- Sits between the two ball bearings of a hand-turned steering wheel shaft and keeps their inner rings apart.
- Shaft: ground to 19.98, pushed in by hand after bearings and sleeve are already in the housing.
- Inner rings: facing sides 29.0 apart, outside diameters 27 and 28.6. A nut clamps the whole stack along the shaft.
- Housing: stationary bore of 42 H7 round the sleeve. The outer rings must not be touched.
- The wheel must not swing on when it is let go: about 0.15 N·m per rad/s of damping is wanted. Grease of 25 Pa·s is available for the space in the housing.
- Turns ±90°, indoors, 10 to 35 °C.
- Quantity: 100 a year.

A plain spacer tube would drop to the bottom of the bore before the shaft arrives, and it wouldn't damp anything. A thick drum in the middle solves both.

At 41.6 mm it leaves 0.2 mm all round in the 42 mm bore. That holds the sleeve near the centre, and 0.8 mm chamfers at its bore catch the shaft's end. The same gap, filled with grease, brakes the wheel: 2π × 0.0208³ × 0.021 × 25 / 0.0002 = 0.15 N·m·s over the drum's 21 mm length. Cold grease will brake more, which has to be tried.

Both ends step down to 26 mm for 4 mm, so they press only on the inner rings. The length is 29.0 mm.

I turn it from 6061-T6, which is light and quick to cut. Drum, first end and reamed 20 mm bore are made in one chucking, so the drum runs true to the shaft. The second end follows in soft jaws.

CAD program (build123d, mm):

```python
"""Bearing sleeve. Its drum centres it in the housing until the shaft is in, and runs in damping grease (25 Pa s, 0.15 N m s) that stills the wheel"""

from build123d import *

SHEET = 1.5
PLATE = 3
FRONT = -120
RECESS = 10
PANEL_Y = FRONT + RECESS
PANEL_BACK = PANEL_Y + SHEET
SHAFT_D = 20
FRONT_D = 42
FRONT_W = 12
REAR_W = 14
FLOAT, NIP = 1.1, 0.1  # room ahead of the front bearing; how far the rear one stands out for the stop plate to clamp it
HOUSING_L = 58
HOUSING_LIP = 2
SPIGOT_L = 2.5
HOUSING_Y = PANEL_BACK + PLATE - SPIGOT_L
FRONT_BEARING_Y, PLATE_Y = HOUSING_Y + HOUSING_LIP + FLOAT, HOUSING_Y + HOUSING_L + NIP
SPACER_D = 26
SLEEVE_L = round(PLATE_Y - REAR_W - FRONT_BEARING_Y - FRONT_W, 1)
DRUM_D, DRUM_END = FRONT_D - 0.4, 4


def outline(points, plane=Plane.XY):
    """A polygon; a third number on a corner is its radius."""
    with BuildSketch(plane) as sketch:
        turning = sum(a[0] * b[1] - a[1] * b[0] for a, b in zip(points, [*points[1:], points[0]]))
        Polygon(*[p[:2] for p in (points if turning > 0 else points[::-1])], align=None)
        for x, y, radius in (p for p in points if len(p) > 2):
            fillet(sketch.vertices().sort_by_distance((x, y, 0))[0], radius)
    return sketch.sketch


def turned(*profile):
    """A body of revolution about z from its half section, as radius and height."""
    with BuildPart() as part:
        revolve(outline(profile, Plane.XZ), Axis.Z)
    return part.part


SLEEVE_END = [(SPACER_D / 2 - 0.3, 0), (SPACER_D / 2, 0.3), (SPACER_D / 2, DRUM_END), (DRUM_D / 2 - 0.5, DRUM_END), (DRUM_D / 2, DRUM_END + 0.5)]
SLEEVE_OUTSIDE = [*SLEEVE_END, *((r, SLEEVE_L - z) for r, z in reversed(SLEEVE_END))]
SLEEVE_MOUTH = 0.8

r = SHAFT_D / 2

result = turned(*SLEEVE_OUTSIDE, (r + SLEEVE_MOUTH, SLEEVE_L), (r, SLEEVE_L - SLEEVE_MOUTH), (r, SLEEVE_MOUTH), (r + SLEEVE_MOUTH, 0))
```
